Spring drum and first wheel of a clockwork movement.

- Mainspring: 25 mm wide, 0.45 thick, 2,500 long, on a 14 mm arbor core. It must give at least 8.5 useful turns and up to 1.5 N m.
- The spring's outer end hangs on a hook with a 2.5 mm shank, put in from inside at mid-length and riveted over outside.
- Arbor journal: 8.96 mm; the drum turns on it.
- Driven pinion: 15 teeth, module 0.7, profile shift +0.3, 5 mm long, at 42 mm centre distance. It turns seven times for each turn of the drum and meshes at the rear end.
- The front is closed by a separate disc, 63.59 mm in diameter and 2 mm thick, pressed in.
- Room: 31.8 mm along the arbor; 84 mm in diameter at the teeth, 71 mm in front of them, where the pinion's end and its set screw pass.
- Lightly oiled, indoors; 100 a year.

Drum and wheel are one piece of free-cutting brass. Bore, journal hole and outside are turned, and the teeth are hobbed on the rim. This needs no joint to carry the spring's torque, and brass runs well against steel arbor and pinion.

A 62 mm bore holds the spring with room to unwind. It lies in about 14 coils against the wall and 29 round the core, which is 15 turns for the 8.5 needed. Inside it is 25.4 mm long, so the spring has 0.4 mm of side play.

The 7:1 ratio asks for 105 teeth. They are 4 mm wide with a shift of −0.3, which keeps the 42 mm centres. At 1.5 N m they carry 1,500/36.75 = 41 N.

The wall is 2 mm thick. The hook pulls on it with 1,500/31 = 48 N, and its hole is countersunk outside for the rivet. The front is recessed to 63.5 mm for the disc. Overall length is 29.4 mm.

The model, in FreeCAD:

```python
"""Barrel."""

import math
import FreeCAD as App
import Part
from FreeCAD import Vector


def polar(r, angle):
    return Vector(r * math.cos(math.radians(angle)), r * math.sin(math.radians(angle)), 0)


GREAT = (0.7, 105, 15, 0.3)
BACKLASH = 0.06
BARREL_BORE = 62
BARREL_WALL = 2
BARREL_L = 29.4
RIM_L = 4
LID_D = 63.5
JOURNAL_D = 9
HOOK_D = 2.5
PEEN = 0.5


def countersunk(at, along, d, head, depth):
    # the cone starts 1 mm outside, clear of the round surface
    sink = Part.makeCone(head / 2 + 1, d / 2, (head - d) / 2 + 1, at - along, along)
    return sink.fuse(Part.makeCylinder(d / 2, depth, at, along))


def tip_d(module, teeth, shift):
    return module * (teeth + 2 + 2 * shift)


def gear(module, teeth, shift, backlash=BACKLASH):
    """Involute teeth of 20 degrees, one of them on x."""
    pitch, pressure = module * teeth / 2, math.radians(20)
    base, root, tip = pitch * math.cos(pressure), pitch + module * (shift - 1.25), tip_d(module, teeth, shift) / 2

    def half(r):
        roll = math.acos(min(base / r, 1))
        thick = module * (math.pi / 2 + 2 * shift * math.tan(pressure)) - backlash
        return math.degrees(thick / (2 * pitch) + math.tan(pressure) - pressure - math.tan(roll) + roll)

    low = max(base, root)
    mid = 0.6 * low + 0.4 * tip
    gap = 360 / teeth
    edges = []
    for k in range(teeth):
        a = 360 * k / teeth
        if low > root:
            edges.append(Part.makeLine(polar(root, a - half(low)), polar(low, a - half(low))))
        edges.append(Part.Arc(*[polar(r, a - half(r)) for r in (low, mid, tip)]).toShape())
        edges.append(Part.Arc(polar(tip, a - half(tip)), polar(tip, a), polar(tip, a + half(tip))).toShape())
        edges.append(Part.Arc(*[polar(r, a + half(r)) for r in (tip, mid, low)]).toShape())
        if low > root:
            edges.append(Part.makeLine(polar(low, a + half(low)), polar(root, a + half(low))))
        edges.append(Part.Arc(polar(root, a + half(low)), polar(root, a + gap / 2), polar(root, a + gap - half(low))).toShape())
    return Part.Face(Part.Wire(edges))


def wheel_of(stage):
    return stage[0], stage[1], -stage[3]


BARREL_D = BARREL_BORE + 2 * BARREL_WALL
HOOK_Z = BARREL_L / 2
# diameter and floor of each bore, all open at the top
BARREL_BORES = [(JOURNAL_D, 0), (BARREL_BORE, BARREL_WALL), (LID_D, BARREL_L - BARREL_WALL)]
HOOK_SUNK = (0.05, 0.25)
HOOK_SINKS = [HOOK_D + 2 * (PEEN + sunk) for sunk in HOOK_SUNK]

barrel = Part.makeCylinder(BARREL_D / 2, BARREL_L)
barrel = barrel.fuse(gear(*wheel_of(GREAT)).extrude(Vector(0, 0, RIM_L))).removeSplitter()
for d, z in BARREL_BORES:
    barrel = barrel.cut(Part.makeCylinder(d / 2, BARREL_L - z, Vector(0, 0, z)))
barrel = barrel.cut(countersunk(Vector(0, BARREL_D / 2, HOOK_Z), Vector(0, -1, 0), HOOK_D, HOOK_SINKS[0], 2 * BARREL_WALL))

result = barrel.removeSplitter()
Part.show(result)
```
